Inside a robot's elbow, this part joins a strain wave gear to the housing and holds the motor shaft's front bearing and seal. Heights run from the gear's face toward the motor.

- Gear: a 110 mm rim to centre on, its last 3 mm free; 16 M5 screws on a 100 mm circle, first at 11.25°, threaded behind it. Grease must stay in; the gear's opening is 82 mm.
- Housing: a flat deck at 13 mm with an 85 mm bore. Ten M6 screws come through it on a 120 mm circle, at 15° and every 30°, except at ±45°, where 8 mm dowels stand out 8.5 mm.
- Twelve M5 screws with 8.5 mm heads must pass on a 132 mm circle, from 0°.
- Bearing 45 x 58 x 7, from 9 to 16 mm; shaft seal 50 x 62 x 7 below it.
- Room: 136 mm across at the deck; motor windings start at 20 mm.
- Torque: 459 N m repeated, 600 N m when the brake slips.
- 300 a year.

Gear, seal and bearing must share one axis. Their seats all open to the same side, so they are bored in one chucking: 110 mm for the gear, 62 mm for the seal and 58.02 mm for the bonded bearing. A 2 mm web stops the bearing's outer ring. The part is turned from 6061-T6, drilled, tapped and anodised.

An 84.97 mm spigot, 5 mm high, centres it in the deck. The torque leaves through friction: M6 screws tightened to 15 N m pull about 12.7 kN each, so ten hold 10 × 12,700 × 0.15 × 0.06 ≈ 1,140 N m. Two reamed 8.03 mm holes take the dowels as a second path. The M6 threads run through the full 16 mm of the rim.

The gear's screws sit in 5.5 mm deep counterbores, below the deck's face. A 1.2 mm rebate takes an O-ring against grease. Twelve 10 mm notches in the rim let the other screws pass.

CAD program (build123d, mm):

```python
"""Front flange 32. The gear's face lies at z = 48, and z runs toward the motor."""

from math import radians, tan
from build123d import *

CLEARANCE = {2.5: 2.9, 3: 3.4, 4: 4.5, 5: 5.5, 6: 6.6, 12: 13.5}
COUNTERBORE = {3: 6, 4: 8, 5: 9.5, 6: 11, 12: 22}
DRILL_POINT = 140
REAM_STOCK = 0.2
FLANGE_PLAY = 0.03
LEAD_IN = 0.5
BEARING_PLAY = 0.02
SPIGOT = 4
FACE_CORD, FACE_BED = 1.5, 1.2  # the O-rings on both faces of a gear, and the depth of their rebates
DOWELS = {3: (8, 4.5), 4: (10, 5.5), 8: (18, 9.5)}
CLOSE_PLAY = 0.03  # of a dowel or spigot that carries load


class Sizes:
    def __init__(self, **sizes):
        self.__dict__.update(sizes)


SEAM_GAP = 1
BOSS_ANGLE = 45
BOLTS, SPLINE_BOLTS, HALF_PITCH = 12, 16, 15  # the screw circles of the SHG gears
BEARING_WIDTH = 7
SEAL_WIDTH = 7
WEB = 2
REAR_FLANGE = 6
SHOULDER = 2
ENCODER_RING = 6
RING_STAND_OFF = 0.5
ENCODER_PLATE = 5
POST = 9
BOARD = 1.6
PILLAR = 10
LARGE = Sizes(name="large", tube=30, tube_wall=2, shaft_bore=31, tube_seal=(37, 4), tube_bearing=("6706", 30, 37), rear_bearing=("6808", 40, 52), brake_seat=39.5, hub=35, ring_seat=34.5, ring=56,
              brake_room=27, pillar_circle=106, plate=122, cross=64, heat_pad=(20, 58, -43), board_radius=60, board_bulge=26, power_lead=4, bus_lead=4, motor_lead=6,
              sockets={"plus": (-55, 41), "minus": (-55, -41), "wrists": (-69, 28), "motor": (-71, 0), "bus in": (51, 8), "bus out": (51, -8),
                       "brake": (14, -48), "motor encoder": (9, 39), "output encoder": (9, 49)}, pegs=((-73.3, -10.9), (-73.3, 10.9)), terminals={"plus": 4.3, "minus": 4.3, "wrists": 3.2})


class Joint(Sizes):
    """One size of joint, with the heights of its stack from the output flange up to the cable plate."""

    def __init__(self, **sizes):
        super().__init__(**sizes)
        self.skirt = self.gear + 2
        self.pilot = self.output_circle - 3 * self.screw - (self.screw == 3)
        self.relief = self.spline + 8
        self.z_gear = self.flange - SEAM_GAP
        self.z_ring = self.z_gear + self.flex + self.outer_ring
        self.z_front = self.z_gear + self.gear_length
        self.z_wave = self.z_front - 1 - self.shaft_flange
        self.z_deck = self.z_front + self.front
        self.z_deck_top = self.z_deck + self.deck
        self.z_spigot = self.z_deck + 5
        self.z_bearing = self.z_spigot - WEB - BEARING_WIDTH
        self.z_seal = self.z_bearing - 0.8 - SEAL_WIDTH
        self.z_stack = self.z_spigot + 2 + self.winding
        self.z_stack_top = self.z_stack + self.stack
        self.z_sleeve = self.z_stack_top + self.winding + 2 + SPIGOT
        self.z_brake = self.z_sleeve + REAR_FLANGE
        self.z_plate = self.z_brake + self.kit.brake_room
        self.z_motor_ring = self.z_plate - RING_STAND_OFF - ENCODER_RING
        self.z_output_ring = self.z_plate + ENCODER_PLATE + RING_STAND_OFF
        self.z_tube_end = self.z_output_ring + ENCODER_RING
        self.z_board = self.z_plate + ENCODER_PLATE + POST
        self.z_cable_plate = self.z_board + BOARD + PILLAR
        self.rear_pilot = self.stator - 2 * SHOULDER
        self.cap_spigot = 2 * self.small_screw
        self.brake_circle = self.brake - 2 * self.small_screw - 1


J32 = Joint(size=32, kit=LARGE, radius=77, bulge=28, height=200, wall=5, step=20, step_round=10, seam=157,
            cap_round=9, cap_wall=3, boss_inset=8, ribs=(-22, 7.5, 8), rib_drop=12,
            # SHG-32
            gear=142, gear_length=42, flex=3, outer_ring=22, spline=110, spline_height=14, cup=82, ratio=120, gear_grams=3100,
            screw=5, output_circle=132, spline_circle=100, deck_circle=120, deck_screw=6, deck_dowel=8, screw_lengths=(40, 30, 25), spot_face=13, access=9.5, notch=10,
            seam_seal=(140, 146), dowel=4, flange=7, front=13, front_diameter=134, deck=10, sleeve=101, rear_circle=93, small_screw=4,
            wave_bore=42, shaft_flange=8, shaft_flange_diameter=66, wave_circle=57, wave_screw=4, front_bearing=("6809", 45, 58), shaft_seal=(50, 62),
            stator=85, air_gap=58, stack=32, winding=7, watts=780, motor_torque=(3.2, 8), per_ampere=0.2, motor_grams=(800, 260),
            brake=82, brake_height=19, brake_torque=5, brake_grams=540, rated=281, peak=459, speed=120)
DOWN = (Align.CENTER, Align.CENTER, Align.MAX)


def circle(diameter, count, z=0, start=0):
    """Places on a screw circle."""
    return [Rot(0, 0, start + 360 * k / count) * Pos(diameter / 2, 0, z) for k in range(count)]


def corners(section):
    """The points of a section of (diameter, z) or (diameter, z, chamfer), as (radius, z) with the chamfers worked in."""
    spots, points = [Vector(p[0] / 2, p[1]) for p in section], []
    for k, (spot, given) in enumerate(zip(spots, section)):
        beside = (spots[k - 1], spots[(k + 1) % len(spots)])
        points += [spot + (other - spot).normalized() * given[2] for other in beside] if len(given) > 2 else [spot]
    return [(p.X, p.Y) for p in points]


def outline(points, plane=Plane.XY, rounds=None):
    """A closed sketch through points; rounds gives the radius at some of them, by their number."""
    with BuildSketch(plane) as sketch:
        with BuildLine():
            Polyline(*points, close=True)
        make_face()
        for k, radius in (rounds or {}).items():
            fillet(sketch.vertices().sort_by_distance((*points[k], 0))[0], radius)
    return sketch.sketch


def turned(*section):
    """A body of revolution about z."""
    with BuildPart() as body:
        revolve(outline(corners(section), Plane.XZ), Axis.Z)
    return body.part


def cut(places, cutter):
    with Locations(*places):
        add(cutter, mode=Mode.SUBTRACT)


def drill(places, diameter, depth):
    with Locations(*places):
        Cylinder(diameter / 2, depth, align=DOWN, mode=Mode.SUBTRACT)


def point_of(diameter, angle=DRILL_POINT):
    return diameter / 2 / tan(radians(angle / 2))


def ream(places, diameter, depth):
    """Blind dowel holes."""
    core = round(diameter - REAM_STOCK, 1)
    cut(places, turned((0, 0), (diameter, 0), (diameter, -depth), (core, -depth), (core, -depth - 1), (0, -depth - 1 - point_of(core))))


def deck_screws(j, z):
    """Midway between the notches for the output's screws; none at 45 degrees to either side, where the dowels stand."""
    return [Rot(0, 0, turn) * Pos(j.deck_circle / 2, 0, z) for turn in range(HALF_PITCH - 180, 180, 2 * HALF_PITCH) if abs(turn) != BOSS_ANGLE]


def deck_dowels(j, z):
    """In the two gaps of the deck's screw circle; they are the second path for the gear's torque into the housing, after the screws' friction."""
    return [Rot(0, 0, side * BOSS_ANGLE) * Pos(j.deck_circle / 2, 0, z) for side in (-1, 1)]


SPLINE_REGISTER = 3


def spline_ring(j):
    """Bore of the O-ring on the circular spline's face."""
    return j.cup + 2


def bearing_rings(bore, outside):
    """Where the inner ring ends and the outer begins."""
    return bore + (outside - bore) * 0.32, outside - (outside - bore) * 0.32


def bearing_seat(bearing):
    """The seat of the outer ring, and the bore of its shoulder."""
    _, bore, outside = bearing
    return outside + BEARING_PLAY, bearing_rings(bore, outside)[1] + 0.8


def front_flange_section(j):
    """The circular spline's register and the seats of seal and bearing open to one side, and are bored in one chucking."""
    (seat, web), seal, pilot = bearing_seat(j.front_bearing), j.shaft_seal[1], j.stator - FLANGE_PLAY
    low, rebate, step, back = j.z_front - SPLINE_REGISTER, spline_ring(j) + 2 * FACE_CORD, j.z_front + FACE_BED, j.z_seal + SEAL_WIDTH
    return [(web, j.z_spigot - WEB), (seat, j.z_spigot - WEB), (seat, back, 0.3), (seal, back), (seal, step, LEAD_IN), (rebate, step), (rebate, j.z_front), (j.spline, j.z_front), (j.spline, low, LEAD_IN),
            (j.front_diameter, low, LEAD_IN), (j.front_diameter, j.z_deck, LEAD_IN), (pilot, j.z_deck), (pilot, j.z_spigot, LEAD_IN), (web, j.z_spigot, LEAD_IN)]


def spline_seat(j):
    return j.z_deck - j.screw - 0.5


def spline_screws(j, z):
    """They clamp front flange, circular spline and the inner ring of the crossed roller bearing, which has the threads."""
    return circle(j.spline_circle, SPLINE_BOLTS, z, 180 / SPLINE_BOLTS)


j = J32

with BuildPart() as part:
    add(turned(*front_flange_section(j)))
    screws = spline_screws(j, j.z_deck)
    drill(screws, CLEARANCE[j.screw], j.front)
    drill(screws, COUNTERBORE[j.screw], j.z_deck - spline_seat(j))
    drill(deck_screws(j, j.z_deck), j.deck_screw, j.front + SPLINE_REGISTER)
    ream(deck_dowels(j, j.z_deck), j.deck_dowel + CLOSE_PLAY, DOWELS[j.deck_dowel][1])
    with BuildSketch(Plane.XY.offset(j.z_deck)):  # notches that let the output's screws by
        with PolarLocations((j.output_circle + j.notch) / 2, BOLTS):
            SlotCenterToCenter(j.notch, j.notch)
    extrude(amount=-j.front - SPLINE_REGISTER, mode=Mode.SUBTRACT)

result = part.part
```
